This plate carries the geared travel motor of a pallet shuttle. It stands upright between a cross member and the end plate of a welded steel frame. Datum: frame middle at belly level, x toward the end, z up.

- Cross member's face at x = 149, end plate's at x = 544.5. Both have 36 x 4 flanges along the bottom, with inside bends of radius 5.
- Motor axis: z = 75, x = 235.15. It must shift 2 toward the end, to close a new chain, and 8 back, to tension it.
- Reducer flange: four M6 on a 100 circle at 45°. Its 80 mm pilot sits in a separate plate, 94 square and 5 thick, between flange and bearer.
- The sprocket's 48 mm hub ends flush with the bearer's far face; the chain pulls up to 2.0 kN toward the end, 17.5 beyond that face.
- An axle with a 48 mm hub crosses at x = 349, z = 75.

200 a year.

I use 8 mm S235, cut by laser and welded at both ends to the frame. The laser cuts the bolt slots too: M6 bolts have 0.6 mm of play in them, far more than the cut's scatter, so milled slots would guide the motor no better. The plate's face, not the slots, keeps the motor's shaft parallel to the axle, so the plate is set square to the axle before it is welded.

Four 6.6 mm slots give the 10 mm of adjustment. The opening for the shaft is only 56 wide, 4 mm clear of the sprocket's hub all round. An opening for the 80 mm pilot would leave no steel between itself and the slots. With the pilot in its own plate, 12 mm of steel remains between slot and opening.

The top edge is at z = 128 from x = 180 to 290, so the pilot plate is backed over its whole travel. Beyond that the edge drops to about 43 under the crossing axle, 8 mm clear of its hub, and runs on low to the end plate.

The lower edge stands on the 4 mm flanges, and 6 mm bevels at its corners clear their bends.

The part in build123d (millimetres):

```python
"""Travel bearer, drawn flat: x is the brief's x, y is its z, and z runs through the thickness, from the pilot plate's side to the sprocket's."""

import functools
import math
from build123d import *

LENGTH = 1100
PLATE_T = 4
FASCIA_T = 1.5
END_Y = LENGTH / 2 - FASCIA_T  # outer face of an end plate
INNER_Y = END_Y - PLATE_T
CROSS_Y = 145
BEARER_T = 8
TRAVEL_SLIDE, SLIDE_BACK, SHAFT_WAY = 10, 2, 56  # 2 to close a new motor chain, and 8 to take up 3.3 % of wear
LEDGE_Z = 25
WHEEL_D = 100
AXLE_Z = LEDGE_Z + WHEEL_D / 2
CHAIN_08B = (12.7, 8.51, 7.75, 11.8, 1.6, 7, 4.45, 17)  # ISO 606: pitch, roller, inner width, plate height and thickness, tooth width, pin and its length
CHAIN_SLACK = 0.4  # centres stand this much closer than whole links ask
WHEELBASE, BOGIE, MOTOR_SPAN = (n * CHAIN_08B[0] - CHAIN_SLACK for n in (55, 10, 9))
TRAVEL_MOTOR_Y = MOTOR_SPAN - WHEELBASE / 2
TRAVEL_REDUCER = (90, 80, 100, 6, 80, 110, 20, 40, 10, 28, None)
CLEAR = {3: 3.4, 4: 4.5, 5: 5.5, 6: 6.6, 8: 9, 10: 11, 12: 13.5}


def square_circle(pcd):
    """Four places on a bolt circle, on its diagonals."""
    return [(x * pcd / math.sqrt(8), y * pcd / math.sqrt(8)) for x in (-1, 1) for y in (-1, 1)]


def spread(centres, holes):
    return [(x + u, y + v) for x, y in centres for u, v in holes]


def idler_slot(y, z, drop):
    """The slot in which an idler's bolt goes down from (y, z)."""
    with BuildSketch() as slot:
        with Locations((y, z - drop / 2)):
            SlotCenterToCenter(drop, CLEAR[10], rotation=90)
    return slot.sketch


TRAVEL_BEARER = ([(500, 34), (310, 45), (290, 128), (180, 128)], (SLIDE_BACK - TRAVEL_SLIDE / 2 - TRAVEL_MOTOR_Y, AXLE_Z), TRAVEL_SLIDE, SHAFT_WAY, [], [])


def bearer_blank(top_edge, centre, slide, opening, holes, idlers):
    """A plate from cross member to end plate, with an opening in which a geared motor slides to tension its chain."""
    start = CROSS_Y + PLATE_T
    with BuildPart() as blank:
        with BuildSketch() as outline:
            with BuildLine():
                Polyline((start, 120), (start, PLATE_T + 6), (start + 6, PLATE_T), (INNER_Y - 6, PLATE_T), (INNER_Y, PLATE_T + 6), (INNER_Y, 34), *top_edge, close=True)
            make_face()
            fillet([outline.vertices().sort_by_distance(p)[0] for p in top_edge], 6)
            with Locations(centre):
                SlotCenterToCenter(slide, opening, mode=Mode.SUBTRACT)
        extrude(amount=BEARER_T)
        for place, d in holes:
            with Locations(place):
                Hole(d / 2)
        for idler in idlers:
            extrude(idler_slot(*idler), amount=BEARER_T, mode=Mode.SUBTRACT)
    return blank.part


def bearer(reducer, top_edge, centre, slide, *openings):
    blank = bearer_blank(top_edge, centre, slide, *openings)
    with BuildPart() as plate:
        add(blank)
        with BuildSketch():
            with Locations(spread([centre], square_circle(reducer[2]))):
                SlotCenterToCenter(slide, CLEAR[reducer[3]])
        extrude(amount=BEARER_T, mode=Mode.SUBTRACT)
    return plate.part


@functools.cache
def make_travel_bearer():
    return bearer(TRAVEL_REDUCER, *TRAVEL_BEARER)


result = make_travel_bearer()
```
